A toy cat needs a door over the battery bay in its belly, 100,000 a year, which a child cannot open without a tool and whose fasteners stay with it. Measured from the middle of the bay's roof, the opening is 44.3 × 38.9 mm (across × along), with a ledge all round, 1.6 mm inside the belly's skin, that reaches out to 46.9 × 41.5 mm with 3.5 mm corners; the skin lies 12 mm below the roof at the front edge, 14.7 mm at 7 mm behind the middle and 13 mm at the rear edge, and rises about 5 mm toward each side. Two posts 18.1 mm to either side of the middle end 1.9 mm below the roof, with 1.8 mm pilots 6.8 mm deep, and between them lies a cell 25 mm wide and 37 mm long whose lower face is 8.8 mm below the roof.

The door has to continue the belly, rest on the ledge and keep its screws. I mould it in ABS as a plate 46.5 × 41.1 mm and 1.55 mm thick that follows the skin's curve, so it lies flush on the 1.6 mm deep ledge.

Two hollow columns rise from it to the posts and stop against them, so tightening the screws does not bend the plate. They stand outside the cell's 25 mm width. Each screw is a 2.3 × 12 mm tapping screw waisted to 1.7 mm over its first 6 mm. Its head sits in a 5.2 mm well, below the surface.

The well's floor is 1.6 mm thick with a 2.0 mm hole. The thread is turned through that hole once, at assembly. Undone, the thread lies in the 2.8 mm pocket behind the hole, all but its point, and cannot drop out, while the waist lets the screw turn freely. This needs no retaining washer.

The model, in CadQuery:

```python
"""Belly door. The middle of the bay's roof is at (0, 88, 64.3); z points up and y to the cat's rear. Each screw is turned once through a hole under its thread's size. Undone, its thread lies in the pocket behind that hole and stays with the door."""

import math
import cadquery as cq

WALL = 1.6
DRAFT, BOSS_DRAFT = 0.7, 0.55
CLEAR_D = 2.6
POST_D = 4.8
WELL_D = 5.2
WELL_OUT = 8
WELL_FLOOR = 1.6
HIP_Z = 84
RUMP_ROWS = [(60, 36.5, 54, 117.5), (70, 38.5, 51.8, 120.3), (82, 39.7, 50.3, 122.3), (95, 40, 49.6, 123)]
RUMP_END, RUMP_TAIL, RUMP_FULL = 131, 2.3, (2.35, 2.25)
BAY_HALF, BAY_Y0, BAY_Y1, BAY_TOP, BAY_LEDGE = 22, 68.7, 107.3, 64.3, 1.4  # the door lies on the ledge all round
DOOR_SEAT = 62.4
DOOR_SCREW_X = 18.1
CAPTIVE_NECK = 6
CAPTIVE_HOLE = 2
BAY_Y = (BAY_Y0 + BAY_Y1) / 2
DOOR_SCREWS, DOOR_HEAD = [(s * DOOR_SCREW_X, BAY_Y) for s in (1, -1)], DOOR_SEAT - CAPTIVE_NECK


def sin(angle):
    return math.sin(math.radians(angle))


def cos(angle):
    return math.cos(math.radians(angle))


def tan(angle):
    return math.tan(math.radians(angle))


def both_sides(half):
    """A symmetric outline from its right half, listed upward."""
    return [*half, *((-u, *rest) for u, *rest in reversed(half) if u)]


def peg(d, at, tip, root, draft=DRAFT):
    """A round boss or core pin along z: d across at its tip, wider by the draft at its root."""
    length = abs(root - tip)
    return cq.Solid.makeCone(d / 2, d / 2 + length * tan(draft), length, cq.Vector(*at, tip), cq.Vector(0, 0, root - tip))


def quadrant(a, b, n, steps):
    """Evenly spaced points from (a, 0) to (0, b) on an oval of fullness n (2 is an ellipse), the last left off."""
    fine = [(a * abs(cos(k * 0.3)) ** (2 / n), b * sin(k * 0.3) ** (2 / n)) for k in range(301)]
    run = [0]
    for p, q in zip(fine, fine[1:]):
        run.append(run[-1] + math.dist(p, q))
    points = []
    for k in range(steps):
        along = run[-1] * k / steps
        i = sum(r <= along for r in run) - 1
        share = (along - run[i]) / (run[i + 1] - run[i])
        points.append(tuple(p + (q - p) * share for p, q in zip(fine[i], fine[i + 1])))
    return points


def oval(y, u0, u1, v0, v1, n, mid, seam):
    """A smooth closed section across y, widest at v = mid; n is its fullness (above, below)."""
    u, half = (u0 + u1) / 2, (u1 - u0) / 2
    above, below = n
    upper, lower = quadrant(half, v1 - mid, above, 6), quadrant(half, mid - v0, below, 6)
    right = [(0, v0 - mid), *((a, -b) for a, b in lower[:0:-1]), *upper, (0, v1 - mid)]
    points = [cq.Vector(u + a, y, mid + b) for a, b in both_sides(right)]
    edge = cq.Edge.makeSpline(points[seam:] + points[:seam], periodic=True, parameters=list(range(len(points) + 1)))
    return cq.Wire.assembleEdges([edge])


def flowing(rows, count):
    """Rows at even steps on curves that pass through the given rows and never overshoot them."""
    steps = [math.hypot(b[0] - a[0], max(abs(v - u) for u, v in zip(a[1:], b[1:]))) for a, b in zip(rows, rows[1:])]
    rates = [[(v - u) / h for u, v in zip(a, b)] for a, b, h in zip(rows, rows[1:], steps)]
    slopes = [rates[0], *([2 * p * q / (p + q) if p * q > 0 else 0 for p, q in zip(a, b)] for a, b in zip(rates, rates[1:])), rates[-1]]
    out = []
    for i in range(count):
        s, k = i * sum(steps) / (count - 1), 0
        while k < len(steps) - 1 and s > steps[k]:
            s, k = s - steps[k], k + 1
        t, h = s / steps[k], steps[k]
        out.append([(1 + 2 * t) * (1 - t) ** 2 * a + t * (1 - t) ** 2 * h * p + t * t * (3 - 2 * t) * b + t * t * (t - 1) * h * q
                    for a, b, p, q in zip(rows[k], rows[k + 1], slopes[k], slopes[k + 1])])
    return out


def inward(rows, wall):
    """Rows (place, low, high, low, high) moved in by a wall, square to their slope."""
    out = []
    for k, row in enumerate(rows):
        a, b = rows[max(k - 1, 0)], rows[min(k + 1, len(rows) - 1)]
        out.append((row[0], *(row[i] + wall * math.hypot(1, (b[i] - a[i]) / (b[0] - a[0])) * (1 if i % 2 else -1) for i in range(1, 5))))
    return out


def dome(row, tip, n, mid):
    """Rows that close a row toward the place tip, starting at the tip; n is the fullness."""
    at, u0, u1, v0, v1 = row
    u, rows = (u0 + u1) / 2, []
    for fv in (0.04, 0.2, 0.36, 0.52, 0.66, 0.78, 0.88, 0.95, 0.99):
        along = (1 - fv ** n) ** (1 / n)
        fu = (1 - along ** n) ** (1 / n)
        rows.append((at + (tip - at) * along, u + (u0 - u) * fu, u + (u1 - u) * fu, mid + (v0 - mid) * fv, mid + (v1 - mid) * fv))
    return rows


def rump_skin(wall=0):
    rows = inward([(y, -half, half, low, high) for y, half, low, high in RUMP_ROWS], wall)
    rows += dome(rows[-1], RUMP_END - wall, RUMP_TAIL, HIP_Z)[::-1]
    return cq.Solid.makeLoft([oval(*row, RUMP_FULL, HIP_Z, 4) for row in flowing(rows, 18)])


grow = BAY_LEDGE - 0.15
door = (
    cq.Workplane("XY", origin=(0, BAY_Y, 45))
    .rect(2 * (BAY_HALF + grow), BAY_Y1 - BAY_Y0 + 2 * grow)
    .extrude(BAY_TOP - 45)
    .edges("|Z")
    .fillet(2 + grow)
    .cut(cq.Workplane(obj=rump_skin(WALL - 0.05)))
)
for at in DOOR_SCREWS:
    door = door.union(cq.Workplane(obj=peg(WELL_OUT - 0.6, at, DOOR_HEAD + WELL_FLOOR, 48, BOSS_DRAFT)))
    door = door.union(cq.Workplane(obj=peg(POST_D + 0.6, at, DOOR_SEAT, DOOR_HEAD + WELL_FLOOR)))
door = door.intersect(cq.Workplane(obj=rump_skin()))

for at in DOOR_SCREWS:
    door = door.cut(cq.Workplane(obj=peg(WELL_D, at, DOOR_HEAD, 48, BOSS_DRAFT)))
    door = door.cut(cq.Workplane("XY", origin=(*at, DOOR_HEAD)).circle(CAPTIVE_HOLE / 2).extrude(CAPTIVE_NECK))
    door = door.cut(cq.Workplane(obj=peg(CLEAR_D + 0.2, at, DOOR_HEAD + WELL_FLOOR, DOOR_SEAT)))

result = door
```
